This is the floor of a welded hydraulic oil tank, 670 × 360 mm in plan, that weighs about 100 kg full and rides on a tracked robot. It closes the tank and holds it to a flat steel platform with four M8 threads on a rectangle of 560 × 396 mm, centred on the tank. The oil must drain downward: the platform has a 40 mm hole, 275 mm forward and 130 mm to the left of the centre, and the plug is M20 × 1.5. A thin upright baffle is welded on the inside. Expect shocks from driving over rubble; 40 a year.

Floor, feet and drain boss could be separate pieces. A single thick plate replaces them and leaves fewer oil-tight welds. It is 8 mm mild steel, laser-cut, and stiff enough to carry the tank from four bolts.

The thickness also gives the M20 × 1.5 plug five turns of thread, so the plate is tapped directly and needs no boss. The plug goes in from below, in line with the platform's hole.

The plate is 690 × 426 mm. At the ends it stands out 10 mm, a ledge for the outside weld. Along the sides it stands out 33 mm to reach the bolts, whose 9 mm holes lie 18 mm from the tank wall, so a socket clears the weld. Only the outside is painted, since paint inside would end up in the oil.

The part in build123d (millimetres):

```python
"""Tank base."""

from build123d import *

FLOOR_T = 8
INLET_Y = -450
TANK = (670, 360, 300)
TANK_AT = (-605, 430)
TANK_PLUG = (-275, -130)
FEET = {  # middle and spacing of the four M8 bolts of what stands on the platform or hangs under it
    "Tank base": (TANK_AT, (560, 396)),
    "Inverter": ((50, 0), (220, 270)),
    "Valve bank": ((125, 510), (360, 100)),
    "Booster pump": ((100, INLET_Y), (160, 190)),
    "Vent fan": ((870, 545), (176, 176)),
    "Buffer battery": ((-985, -400), (120, 290)),
    "Oil cooler": ((930, 0), (100, 520)),
}
SIDES = (-1, 1)
CLEARANCE = {4: 4.5, 5: 5.5, 6: 6.6, 8: 9, 10: 11, 12: 13.5, 16: 17.5, 20: 22}


def corners_of(size, middle=(0, 0)):
    return [(middle[0] + i * size[0] / 2, middle[1] + j * size[1] / 2) for i in SIDES for j in SIDES]


def holes(d, points):
    """Round holes in the open sketch."""
    with Locations(*points):
        Circle(d / 2, mode=Mode.SUBTRACT)


with BuildPart() as part:
    with BuildSketch():
        RectangleRounded(TANK[0] + 20, TANK[1] + 66, 12)
        holes(CLEARANCE[8], corners_of(FEET["Tank base"][1]))
        holes(20, [TANK_PLUG])
    extrude(amount=FLOOR_T)

result = part.part
```
